Datum: x from the middle, left positive, y rearward from the drive axle; in mm.
- Covers the service openings on a robot's plastic top, and carries its stop button and key switch.
- The top is flat at 590 above the floor, 507 wide, and ends at y 260. At y -39 it slopes down at 45 degrees, to 551.
- A channel for the handle splits it: half-width 89 at y -75 on the slope, 78 at y -39, 62 at y 10, 54 at its rear end, y 248.
- M4 threads on both sides: (222, 160), (86, 248), (64, 250), (69, 150), (71, 87), (86, -16), (216, -22).
- Stop button (22 thread) at (-226, 67), key switch (19 thread) at (-227, 17). The steel frame below leaves an opening from y 2 to 98 there.
- Load: a palm on the stop button, 150 N.
- Bags and trolleys scrape it. 200 a year.

Paint would soon scratch through here, so the plate is bare stainless 304, 2 mm thick. It is laser-cut and has one bend line, 45 degrees down over the slope, which covers that edge too.

Two separate halves would be easier to nest, but they could sit out of line on either side of the channel. One plate runs round it, joined by a strip about 8 mm wide behind the channel's end. On the flat top its edges stay about 2 mm or more inside the outline of the plastic.

On the slope, each flap tapers from x 84 to 246 at the bend to x 91 to 244 at its foot, with both corners rounded to 3 mm. The channel widens forward, and at the flap's foot, y -75, the plastic begins only at x 88.6. With an inner edge straight down at x 84, a square steel corner would hang 4.6 mm over the channel there, on both sides, and could catch a hand or a strap. Outer corners at x 246 would be only 0.3 mm inside the outline. Tapered, the foot stays 2.4 mm inside the plastic at the channel and 2.3 mm at the outer side.

The stop button sits over the frame's opening. Taken as a strip 60 mm wide across the 96 mm gap, less the button's hole, the plate sees about 125 MPa under 150 N, within the steel's yield.

The fourteen screw holes are 4.5 mm, and the switch holes 22.3 and 19.3 mm. A mill breaks the upper edges for hands.

The model, in build123d:

```python
"""Top plate. One plate round the handle's channel, bent down over the ramp."""

from math import cos, radians, sin, tan
from build123d import *

PANEL_HOLE = 22.3
DECK_Z = 417
CREASE_Z = 437
SHELF_Z = 551
TOP_Z = 590
PLATE_T = 2
DECK_SIDE, DECK_HEADING, DECK_SIDE_L, DECK_TAIL_R = (252, -40), 88, 126, 171
DECK_NOSE = {"chin": (-283, 160), "crease": (-302, 135), "top": (-249, 195)}     # front, and radius of the corner
DECK_DRAFT = 1
RAMP_Y = -39
PLATE_RIM = 2
RAMP_FOOT = RAMP_Y - (TOP_Z - SHELF_Z)
FLAP_FOOT, FLAP_CORNER = (91, 244), 3       # the channel widens forward, and the flaps keep clear of it
CHANNEL_REAR = (52, 246)
CHANNEL_WAIST = (58, 10)
TOP_SCREWS = [(222, 160), (86, 248), (64, 250), (69, 150), (71, 87), (86, -16), (216, -22)]
STOP_AT, KEY_AT, KEY_HOLE = (-226, 67), (-227, 17), 19.3
X = Vector(1, 0, 0)
Z = Vector(0, 0, 1)
UP = (Align.CENTER, Align.CENTER, Align.MIN)
CUT = Mode.SUBTRACT
SIDES = (1, -1)
CLEAR = {3: 3.4, 4: 4.5, 5: 5.5, 6: 6.6}     # ISO 273 medium


def chain(start, heading, moves):
    """Arcs (centre, radius, first heading, last heading) of a path of straights (a length) and left turns (radius, angle)."""
    here, arcs = Vector(start), []
    for move in moves:
        if isinstance(move, tuple):
            radius, angle = move
            arcs.append((here - outward(heading) * radius, radius, heading, heading + angle))
            heading += angle
            here = arcs[-1][0] + outward(heading) * radius
        else:
            here += outward(heading + 90) * move
    return arcs


def outward(heading):
    return Vector(sin(radians(heading)), -cos(radians(heading)))


def on_arc(arc, heading, inset=0):
    return arc[0] + outward(heading) * (arc[1] - inset)


def plan(arcs, inset=0, z=0):
    """The face inside a left half of arcs and its mirror image; straights close the gaps."""
    spans = [[on_arc(a, h, inset) + Z * z for h in (a[2], (a[2] + a[3]) / 2, a[3])] for a in arcs]
    other = [[Vector(-p.X, p.Y, p.Z) for p in s[::-1]] for s in spans[::-1]]
    spans = [[other[-1][0], spans[0][0], spans[0][2]], *spans[1:], *other[:-1]]
    edges = []
    for span, following in zip(spans, spans[1:] + spans[:1]):
        edges.append(Edge.make_three_point_arc(*span))
        if (following[0] - span[2]).length > 1e-4:
            edges.append(Edge.make_line(span[2], following[0]))
    return Face(Wire(edges))


def deck_arcs(front, corner):
    """Outline of the upper deck: three arcs from the nose to the side, a straight and the tail."""
    turns = [(0, 20), (20, 70), (70, DECK_HEADING)]
    a, b, c = (outward(last) - outward(first) for first, last in turns)
    rest = Vector(DECK_SIDE) - Vector(0, front) - b * corner
    nose, flank = rest.cross(c).Z / a.cross(c).Z, a.cross(rest).Z / a.cross(c).Z
    bends = [(r, last - first) for r, (first, last) in zip((nose, corner, flank), turns)]
    return chain((0, front), 0, [*bends, DECK_SIDE_L, (DECK_TAIL_R, 180 - DECK_HEADING)])


def outline(points, plane=Plane.XY):
    """A face through corners (u, v) or (u, v, radius)."""
    corners, spans, edges = [Vector(p[0], p[1]) for p in points], [], []
    for k, (p, here) in enumerate(zip(points, corners)):
        a, b = (corners[k - 1] - here).normalized(), (corners[(k + 1) % len(points)] - here).normalized()
        radius, half = p[2] if len(p) > 2 else 0, radians(a.get_angle(b) / 2)
        spans.append([here + a * radius / tan(half), here + (a + b).normalized() * (radius / sin(half) - radius), here + b * radius / tan(half)] if radius else [here])
    for span, following in zip(spans, spans[1:] + spans[:1]):
        if len(span) > 1:
            edges.append(Edge.make_three_point_arc(*span))
        if (following[0] - span[-1]).length > 1e-4:
            edges.append(Edge.make_line(span[-1], following[0]))
    face = Face(Wire(edges))
    return (face if face.normal_at().Z > 0 else -face).transform_shape(plane.reverse_transform)


def both(points):
    """A left half of corners and its mirror image."""
    return [*points, *[(-p[0], *p[1:]) for p in points[::-1] if p[0]]]


def block(xs, ys, zs, mode=Mode.ADD):
    (x0, x1), (y0, y1), (z0, z1) = sorted(xs), sorted(ys), sorted(zs)
    with Locations((x0, y0, z0)):
        Box(x1 - x0, y1 - y0, z1 - z0, align=Align.MIN, mode=mode)


def frame_at(at, way, x_dir=None):
    return Location(Plane(origin=at, z_dir=way, x_dir=x_dir))


def pegs(places, d, z0, z1, mode=Mode.ADD):
    """Cylinders along the z of each place."""
    with Locations(*places):
        with Locations((0, 0, min(z0, z1))):
            Cylinder(d / 2, abs(z1 - z0), align=UP, mode=mode)


def bores(places, d, z0, z1):
    pegs(places, d, z0, z1, CUT)


def slab(points, plane, start, end, mode=Mode.ADD):
    """Extrudes corners on a plane between two offsets."""
    extrude(outline(points, plane.offset(start)), end - start, dir=plane.z_dir, mode=mode)


def folded(points, t, r=None):
    """Corners of a bent sheet's section: one face runs through the points, and the metal lies to its left."""
    r, here = r or t, [Vector(p) for p in points]
    ways = [(b - a).normalized() for a, b in zip(here, here[1:])]
    near, far = [], []
    for p, a, b in zip(here, ways[:1] + ways, ways + ways[-1:]):
        q, turn = p + Z.cross(a + b) * (t / (1 + a.dot(b))), a.cross(b).Z
        radii = (0, 0) if abs(turn) < 1e-9 else (r + t, r) if turn > 0 else (r, r + t)
        near.append((p.X, p.Y, radii[0]))
        far.append((q.X, q.Y, radii[1]))
    return near + far[::-1]


def mirrored(points):
    return [(s * p[0], *p[1:]) for s in SIDES for p in points]


def level(points, z, way=Z):
    return [frame_at((x, y, z), way, X) for x, y in points]


TOP_HOLES = level(mirrored(TOP_SCREWS), TOP_Z + PLATE_T)


def deck_section(z, inset=0):
    """The upper shell's outline at a height: the nose leans back, sides and tail have their draft."""
    share = (z - CREASE_Z) / (TOP_Z - CREASE_Z)
    front, corner = (a + (b - a) * share for a, b in zip(DECK_NOSE["crease"], DECK_NOSE["top"]))
    return plan(deck_arcs(front, corner), inset + (z - DECK_Z) * tan(radians(DECK_DRAFT)), z)


rim = PLATE_RIM
inner, outer = CHANNEL_WAIST[0] + 26, DECK_SIDE[0] - 6
slope, foot = Plane(frame_at((0, RAMP_Y, TOP_Z), (0, -1, 1), X)), (RAMP_FOOT + 3 - RAMP_Y) / cos(radians(45))      # its y runs up the slope
with BuildPart() as plate:
    slab(folded([(RAMP_FOOT, SHELF_Z), (RAMP_Y, TOP_Z), (300, TOP_Z)], PLATE_T, 3), Plane.YZ, -260, 260)
    with BuildPart(mode=Mode.INTERSECT):
        extrude(deck_section(TOP_Z, rim), 40, both=True)
        slab(both([(CHANNEL_WAIST[0] + 26, RAMP_Y + 4), (CHANNEL_WAIST[0] + rim + 2, CHANNEL_WAIST[1], 100), (CHANNEL_REAR[0] + rim + 2, CHANNEL_REAR[1] + rim + 2, 8)]), Plane.XY, 0, TOP_Z + 40, CUT)
        block((-300, 300), (-300, RAMP_Y + 4), (0, TOP_Z + 40), CUT)
        for s in SIDES:     # the flaps, cut square to the slope; they taper from just below the bend
            slab([(s * inner, 5), (s * inner, -2), (s * FLAP_FOOT[0], foot, FLAP_CORNER), (s * FLAP_FOOT[1], foot, FLAP_CORNER), (s * outer, -2), (s * outer, 5)], slope, -4, 4)
    bores(TOP_HOLES, CLEAR[4], -PLATE_T, 0)
    bores([STOP_AT], PANEL_HOLE, TOP_Z, TOP_Z + PLATE_T)
    bores([KEY_AT], KEY_HOLE, TOP_Z, TOP_Z + PLATE_T)

result = plate.part
```
